This gear takes the travel motor's torque onto the countershaft of a small greased gearbox.

Axial sizes run outward from the end face of the pinion already on that shaft, which the gear stops against. The shaft is 3 mm steel, knurled where the gear sits. The gear meshes with a PA6 idler of 28 teeth, module 0.5, 20°, on an axis 15.0 mm away, with teeth from 2.8 to 7.3.

A ring gear turns on another axis, 16.5 mm away. Its rim has a radius of 11.2 and ends at 1.7. Inside the rim a disc of 9.75 radius ends at 1.9, and a step of 7.3 radius on that disc ends at 2.8. The case wall is at 8.9.

Peak torque is 0.107 N m, in both directions. We need 50,000 a year.

The centre distance settles the tooth count: 2 × 15 / 0.5 − 28 = 32. I mould the gear in acetal, which runs well against the nylon idler and needs no cutting.

The teeth are 5 mm wide, from 2.3 to 7.3, and cover the idler's full face. Peak tooth force is 0.107 / 0.008 = 13 N. On the 4.5 mm in mesh that is about 16 MPa at the root, low for acetal.

A hub 2.3 mm long meets the pinion and holds the teeth 0.6 mm off the ring gear's rim and 0.4 mm off the disc inside it. Without it they would run into both.

The bore is 2.94 mm, a press fit on the knurl, with a lead-in at the hub's end. Between hub and rim both faces are cored 1.3 mm deep. This leaves a 2.4 mm web, so the thick middle sinks less and the teeth stay rounder.

The model, in build123d:

```python
"""Travel gear. z points outward; z = 0 is the inner face of the teeth, 2.3 from the pinion's end face."""

import math
from build123d import *

FINE = 0.6  # the hub's draft, in degrees
LEAD_IN = 0.3
MODULE, BACKLASH = 0.5, 0.08
TRAVEL_TEETH = 32
SHAFT_SEAT = 2.94
RING_X = 7.9
WHEELS_X = 18.2
PINION_W = 8
GEAR_W = 5
GEAR_CORING = 1.3
HUB_X, HUB_D = RING_X + PINION_W, 5.8  # the gear is pressed on up to HUB_X, the pinion's end face
BASE = (Align.CENTER, Align.CENTER, Align.MIN)


def tan(angle):
    return math.tan(math.radians(angle))


def polar(origin, radius, angle):
    return (origin[0] + radius * math.cos(math.radians(angle)), origin[1] + radius * math.sin(math.radians(angle)))


def level(z):
    """Sketch plane with x and y; heights go up."""
    return Plane.XY.offset(z)


def sketch(plane, points):
    """The face inside an outline, with its corners rounded."""
    with BuildSketch(plane) as drawn:
        Polygon(*[p[:2] for p in points], align=None)
        for p in points:
            if len(p) > 2 and p[2]:
                fillet(drawn.vertices().sort_by_distance((p[0], p[1], 0))[0], p[2])
    return drawn.sketch.face()


def posts(plane, spots, d, height, draft=FINE, mode=Mode.ADD):
    """Round bosses, d across on the plane."""
    with Locations(*[Plane(plane.from_local_coords(spot), z_dir=plane.z_dir * math.copysign(1, height)) for spot in spots]):
        if draft:
            return Cone(d / 2, d / 2 - abs(height) * tan(draft), abs(height), align=BASE, mode=mode)
        return Cylinder(d / 2, abs(height), align=BASE, mode=mode)


def holes(plane, spots, d, depth, draft=0):
    posts(plane, spots, d, depth, draft, Mode.SUBTRACT)


def bores(plane, spots, d, depth, draft=0):
    """Holes with a lead-in at the mouth."""
    holes(plane, spots, d, depth, draft)
    holes(plane, spots, d + 2 * LEAD_IN, math.copysign(LEAD_IN, depth), 45)


def turned(points, mode=Mode.ADD):
    """A half section (radius, z) revolved about z."""
    revolve(sketch(Plane.XZ, points), Axis.Z, mode=mode)


def teeth(count, tip=1.0, root=1.25, backlash=BACKLASH):
    """The outline of an involute gear with a pressure angle of 20 degrees and a tooth on +x. Each flank is one arc."""
    pitch = MODULE * count / 2
    base, outer, inner = pitch * math.cos(math.radians(20)), pitch + tip * MODULE, pitch - root * MODULE

    def involute(angle):
        return math.tan(angle) - angle

    def half(radius):
        return math.degrees((math.pi * MODULE - backlash) / 4 / pitch + involute(math.radians(20)) - involute(math.acos(min(base / radius, 1))))

    foot = max(base, inner)
    radii, corners = (foot, (foot + outer) / 2, outer), []
    for k in range(count):
        rising, falling = ([polar((0, 0), r, 360 * k / count + s * half(r)) for r in radii[::-s]] for s in (-1, 1))
        corners.append((polar((0, 0), inner, 360 * k / count - half(foot)), rising, falling, polar((0, 0), inner, 360 * k / count + half(foot))))
    edges = []
    for (start, rising, falling, end), after in zip(corners, corners[1:] + corners[:1]):
        edges += [Edge.make_three_point_arc(*rising), Edge.make_three_point_arc(*falling)]
        edges += [Edge.make_line(a, b) for a, b in ((start, rising[0]), (rising[-1], falling[0]), (falling[-1], end), (end, after[0])) if math.dist(a, b) > 1e-6]
    return Face(Wire(edges))


def toothed(outline, z0, z1, mode=Mode.ADD):
    extrude(outline.translate((0, 0, z0)), z1 - z0, dir=(0, 0, 1), mode=mode)


count = TRAVEL_TEETH
width = GEAR_W
bore = SHAFT_SEAT
hub = WHEELS_X - HUB_X

core, rim = bore / 2 + 1.4, MODULE * (count / 2 - 1.25) - 1.3
with BuildPart() as gear:
    toothed(teeth(count), 0, width)
    if rim > core + 1 and width > 4:
        for z, depth in ((0, GEAR_CORING), (width, -GEAR_CORING)):
            turned([(core, z), (rim, z), (rim - 0.1, z + depth), (core + 0.1, z + depth)], Mode.SUBTRACT)
    if hub:
        posts(level(0), [(0, 0)], min(HUB_D, 2 * core), -hub)
    bores(level(-hub), [(0, 0)], bore, hub + width)

result = gear.part
```
